Closes the foot of a robot's round case and carries its lift drive. Datum: case axis, underside z = 0.

- Uprights end at z = 15: M6 at (±129, 0), (±129, ±28) and (0, 133); 4 mm dowels at (±129, ±14), standing out 6 mm.
- The lift drive stands on top. In a frame at (0, 80), turned 190°: M5 at x = -32 and 40, y = ±37; dowels at (-20, -37) and (26, 37). It pulls or pushes with 2.2 kN.
- Its belt loop, x -29.5 to 84 and 59 wide in that frame, is replaced from below with the drive in place.
- A connector panel with three flat faces, 135.5 from the axis, 18° apart about -y; M3 at z = 7.5.
- Circuit board: M3 at (64 ±41, -50 ±24).
- Cable clips and earth: M4 at (-66, -35), (-4, 24), (-12, -36), (14, -92).
- Skin at radius 140.5. 150 a year.

Everything here hangs on one round plate, so I turn a 6061 disc, 280.6 mm across and 15 thick, and mill the rest.

The belt decides the largest opening. Its loop is about 114 x 59 mm, so a slot of 116 x 60 lets it pass flat while the drive stays on the plate. Four M3 threads around it take a cover.

Screws for uprights and drive enter from below, with their heads sunk, so the underside stays flat. For each pair of dowels the first hole is round and the second is a slot pointing at it, 8 mm deep. That fixes place and angle without an exact spacing between the holes.

Three flats are milled on the rim for the connector panel, and their M3 threads are made in a jig. Board, clips and earth get blind threads from above, so these do not open the case.

CAD program (CadQuery, mm):

```python
"""Bottom plate."""

import math
import cadquery as cq

UP, DOWN = 1, -1
SIDES = (-1, 1)


def corners(x, y):
    return [(i * x, j * y) for j in SIDES for i in SIDES]


PITCH = {3: 0.5, 4: 0.7, 5: 0.8, 6: 1, 8: 1.25, 10: 1.5}
CLEAR = {3: 3.4, 4: 4.5, 5: 5.5, 6: 6.6, 8: 9}
COUNTERBORE = {3: 6.5, 4: 8, 5: 10, 6: 11}
SLIP = 0.02
DOWEL_D = 4
DOWEL_SOCKET = 8
DOWEL_SLOT_L = 5
DRUM_L = 540
PANEL_R = 137
PANEL_T = 1.5
FACET = 18
Z_PANEL_SCREW = -532.5
PANEL_TAP = 8
CASE_R = 140.3
CASE_T = 15
UPRIGHT_ROW = 129
UPRIGHT_SCREWS = [(UPRIGHT_ROW, y) for y in (-28, 0, 28)]
UPRIGHT_DOWELS = [(UPRIGHT_ROW, y) for y in (-14, 14)]
CAGE_DOWELS = [(i * x, y) for i in SIDES for x, y in UPRIGHT_DOWELS]
SEAM_SCREW = 133
BOTTOM_SCREWS = [(i * x, y) for i in SIDES for x, y in UPRIGHT_SCREWS] + [(0, SEAM_SCREW)]
BOARD_AT = (64, -50)
BOARD_HOLES = corners(41, 24)
SCREW_Y = 80
DRIVE_TURN = 190
LIFT_BASE_SCREWS = [(x, j * 37) for x in (-32, 40) for j in SIDES]
LIFT_BASE_DOWELS = [(-20, -37), (26, 37)]
HATCH_X = 28
HATCH_L = 116
HATCH_W = 60
HATCH_SCREWS = corners(56, 26)
HATCH_TAP = 8
CLIP_TAP = 10.5
EARTH_AT = (14, -92)


def drill(body, places, d, depth, way=DOWN):
    """Holes that run up or down the normal of their workplane."""
    return body.cut(places.circle(d / 2).extrude(way * depth))


def core(d):
    return round(d - PITCH[d] + 0.01, 1)


def tap(body, places, d, depth, way=DOWN):
    """Blind tapped holes, with the core hole three pitches deeper."""
    body = drill(body, places, d, depth, way)
    return drill(body, places, core(d), depth + 3 * PITCH[d], way)


def dowel_slots(body, pairs, top):
    """The second dowel of each pair enters a slot that points at the first, so that their distance may stray and grow with heat."""
    for (x0, y0), (x, y) in zip(pairs[::2], pairs[1::2]):
        angle = math.degrees(math.atan2(y - y0, x - x0))
        slot = top.pushPoints([(x, y)]).slot2D(DOWEL_SLOT_L, DOWEL_D + SLIP, angle)
        body = body.cut(slot.extrude(-DOWEL_SOCKET))
    return body


def sunk(d):
    return d + 0.5


def counterbore(body, places, d, depth):
    """Screw holes with their heads sunk in the underside."""
    body = drill(body, places, CLEAR[d], depth, UP)
    return drill(body, places, COUNTERBORE[d], sunk(d), UP)


def facet(index, z, depth=0):
    """A place on one of the connector panel's three faces, with y up."""
    turn = math.radians(index * FACET)
    c, s = math.cos(turn), math.sin(turn)
    r = PANEL_R - depth
    return cq.Plane(origin=(r * s, -r * c, z), xDir=(c, s, 0), normal=(s, -c, 0))


# in the robot; x runs from the ball screw to its motor
LIFT_DRIVE = cq.Plane(
    origin=(0, SCREW_Y, 0),
    xDir=(math.cos(math.radians(DRIVE_TURN)), math.sin(math.radians(DRIVE_TURN)), 0),
    normal=(0, 0, 1),
)

FLOOR_CLIPS = {"power floor": (-66, -35), "encoder floor": (-4, 24), "control floor": (-12, -36)}


plate = cq.Workplane("XY").circle(CASE_R).extrude(CASE_T)
for index in (-1, 0, 1):
    # flats for the connector panel
    plate = plate.cut(cq.Workplane(facet(index, CASE_T / 2, PANEL_T)).rect(100, CASE_T).extrude(10))
for index in (-1, 0, 1):
    screw = cq.Workplane(facet(index, Z_PANEL_SCREW + DRUM_L, PANEL_T)).pushPoints([(0, 0)])
    plate = tap(plate, screw, 3, PANEL_TAP)

plate = counterbore(plate, cq.Workplane("XY").pushPoints(BOTTOM_SCREWS), 6, CASE_T)
plate = counterbore(plate, cq.Workplane(LIFT_DRIVE).pushPoints(LIFT_BASE_SCREWS), 5, CASE_T)

for pairs, frame in ((CAGE_DOWELS, "XY"), (LIFT_BASE_DOWELS, LIFT_DRIVE)):
    top = cq.Workplane(frame).workplane(offset=CASE_T)
    plate = drill(plate, top.pushPoints(pairs[::2]), DOWEL_D, CASE_T)
    plate = dowel_slots(plate, pairs, top)

top = cq.Workplane("XY", origin=(0, 0, CASE_T))
plate = tap(plate, top.center(*BOARD_AT).pushPoints(BOARD_HOLES), 3, 8)
plate = tap(plate, top.pushPoints([*FLOOR_CLIPS.values(), EARTH_AT]), 4, CLIP_TAP)

# in the bottom plate, under the lift's belt
hatch = cq.Workplane(LIFT_DRIVE).center(HATCH_X, 0)
plate = plate.cut(hatch.slot2D(HATCH_L, HATCH_W).extrude(CASE_T))
plate = tap(plate, hatch.pushPoints(HATCH_SCREWS), 3, HATCH_TAP, UP)

result = plate
```
